An air gripper needs 1,200 pistons a year for a 57 mm cylinder, driven both ways at up to 6.5 bar over 8 mm. Taking the raised position and heights from the mounting face, it meets the cylinder's roof at 38.6 mm, surrounds a 19 mm boss that hangs down to 30.5 mm, and is bolted from below by an M6 screw to a guided 15.98 mm stem ending at 28.2 mm, with a 2 mm pin, 5.9 mm off the axis, to clock it. Seven springs, 14.3 mm across on a 36 mm circle, push up against it at 36.8 mm, its rear face lands on a ring of 52 mm inside diameter at 19.2 mm after the stroke, with a rubber gasket of 58 mm bore just outside, and round magnetic switches beyond the cylinder wall, on the pin's side, must sense it. Inside the ring the floor lies at 16 mm, with a 19 mm well in its middle down to 8 mm for the screw's head.

The stem already guides the piston, so the piston itself must only seal and carry the springs. I turn it from 7075-T6 bar, mill the spring seats and hard anodise it. Its 56.8 mm rim stays 0.1 mm off the cylinder, and only a rubber ring in its groove touches.

The springs stand in pockets 9.6 mm deep, which saves that much height. The cost is thin webs, 0.8 mm between neighbouring pockets. A recess takes in the boss, and a short 16 mm pilot centres the piston on the stem.

A raised pad 28 mm across is the upper stop. The rest of the top stays 0.3 mm lower, so air can spread over it at once. The rear edge has a 1.2 mm chamfer that clears the gasket. A 5 mm magnet is glued between two pockets, sunk 0.4 mm into the rear face, so it never takes the landing.

The part in CadQuery (millimetres):

```python
"""Piston."""

import math
import cadquery as cq

JAWS = (90, 210, 330)  # directions of the gripper's jaws; pin and magnet lie in the first
JAW_STROKE = 8
RAMP_ANGLE = 45  # to the centre line
PISTON_STROKE = round(JAW_STROKE / math.tan(math.radians(RAMP_ANGLE)), 3)
EDGE = 0.3  # broken edges and lead-ins
CLEAR = {2.5: 2.9, 3: 3.4, 6: 6.4}
POINT = 140  # of the drills
JOINT_Z = 20
ROOF_Z = 38.6
BOSS_D, BOSS_Z = 19, 30.5
STEM_BORE_D = 16
GASKET_SEAT = 0.8
STOP_Z = JOINT_Z - GASKET_SEAT
PIN_PLAY = 0.02
STEM_Z = 28.2
PISTON_D, PISTON_Z, PAD_D, PAD_H, PISTON_EDGE = 56.8, STOP_Z + PISTON_STROKE, 28, 0.3, 0.4
PISTON_HEEL = 1.2  # chamfer that clears the squeezed gasket at the lower stop
PISTON_GROOVE_D = 52.5
PISTON_GROOVE_W = 3
PISTON_SEAL_Z = 35
BOSS_ROOM_D, BOSS_ROOM_Z, HUB_D, HUB_Z = BOSS_D + 0.4, BOSS_Z - 0.3, 18, 23
HUB_SEAT_D = 8.4
HUB_SEAT_DEPTH = 0.8
KEY_R = 5.9
KEY_D = 2
KEY_IN = 3
MAGNET_D, MAGNET_H, MAGNET_R, MAGNET_GLUE = 5, 5, 24.2, 0.1
MAGNET_SUNK = 0.4  # behind the face that meets the lower stop
SPRINGS = 7
SPRING_R = 18
SPRING_SEAT_D = 14.8
SPRING_HIGH = 36.8
SPRING_ANGLES = [JAWS[0] + 360 * (k + 0.5) / SPRINGS for k in range(SPRINGS)]  # the magnet lies between two seats


def polar(r, angle):
    """x and y of a point r out in the direction angle."""
    return r * math.cos(math.radians(angle)), r * math.sin(math.radians(angle))


def cone_of(d):
    """Height of a drill's point."""
    return d / 2 / math.tan(math.radians(POINT / 2))


def spring_places():
    return [polar(SPRING_R, angle) for angle in SPRING_ANGLES]


rim, root, pilot, room, hub = (d / 2 for d in (PISTON_D, PISTON_GROOVE_D, STEM_BORE_D, BOSS_ROOM_D, HUB_D))
low, high = PISTON_SEAL_Z - PISTON_GROOVE_W / 2, PISTON_SEAL_Z + PISTON_GROOVE_W / 2
top, seat = ROOF_Z - PAD_H, STEM_Z - HUB_SEAT_DEPTH

# The pad is the upper stop; air spreads over the lower rim round it
piston = (
    cq.Workplane("XZ")
    .polyline([
        (CLEAR[6] / 2, HUB_Z), (hub - EDGE, HUB_Z), (hub, HUB_Z + EDGE), (hub, PISTON_Z), (rim - PISTON_HEEL, PISTON_Z),
        (rim, PISTON_Z + PISTON_HEEL), (rim, low), (root, low), (root, high), (rim, high), (rim, top - PISTON_EDGE),
        (rim - PISTON_EDGE, top), (PAD_D / 2 + PAD_H, top), (PAD_D / 2, ROOF_Z), (room + EDGE, ROOF_Z), (room, ROOF_Z - EDGE),
        (room, BOSS_ROOM_Z), (pilot + EDGE, BOSS_ROOM_Z), (pilot, BOSS_ROOM_Z - EDGE), (pilot, STEM_Z), (HUB_SEAT_D / 2, STEM_Z),
        (HUB_SEAT_D / 2, seat), (CLEAR[6] / 2, seat),
    ])
    .close()
    .revolve(360, (0, 0), (0, 1))
)

# Spring seats and magnet pocket, open downwards
underside = cq.Workplane("XY", origin=(0, 0, PISTON_Z))
spring_seats = underside.pushPoints(spring_places()).circle(SPRING_SEAT_D / 2).extrude(SPRING_HIGH - PISTON_Z)
magnet_pocket = (
    underside.pushPoints([polar(MAGNET_R, JAWS[0])])
    .circle((MAGNET_D + MAGNET_GLUE) / 2)
    .extrude(MAGNET_H + MAGNET_SUNK)
)
piston = piston.cut(spring_seats).cut(magnet_pocket)

# Lead-ins at their mouths
piston = (
    piston.edges("%CIRCLE")
    .filter(lambda e: abs(e.Center().z - PISTON_Z) < 0.01 and e.radius() < hub - 0.01)
    .chamfer(EDGE)
)

# Stepped hole for the pin
pin_r, drill_r = (KEY_D + PIN_PLAY) / 2, (KEY_D - 0.2) / 2
pin_hole = (
    cq.Workplane("XZ", origin=(*polar(KEY_R, JAWS[0]), STEM_Z))
    .polyline([
        (0, 0), (pin_r, 0), (pin_r, -KEY_IN), (drill_r, -KEY_IN), (drill_r, -KEY_IN - 0.6),
        (0, -KEY_IN - 0.6 - cone_of(2 * drill_r)),
    ])
    .close()
    .revolve(360, (0, 0), (0, 1))
)

result = piston.cut(pin_hole)
```
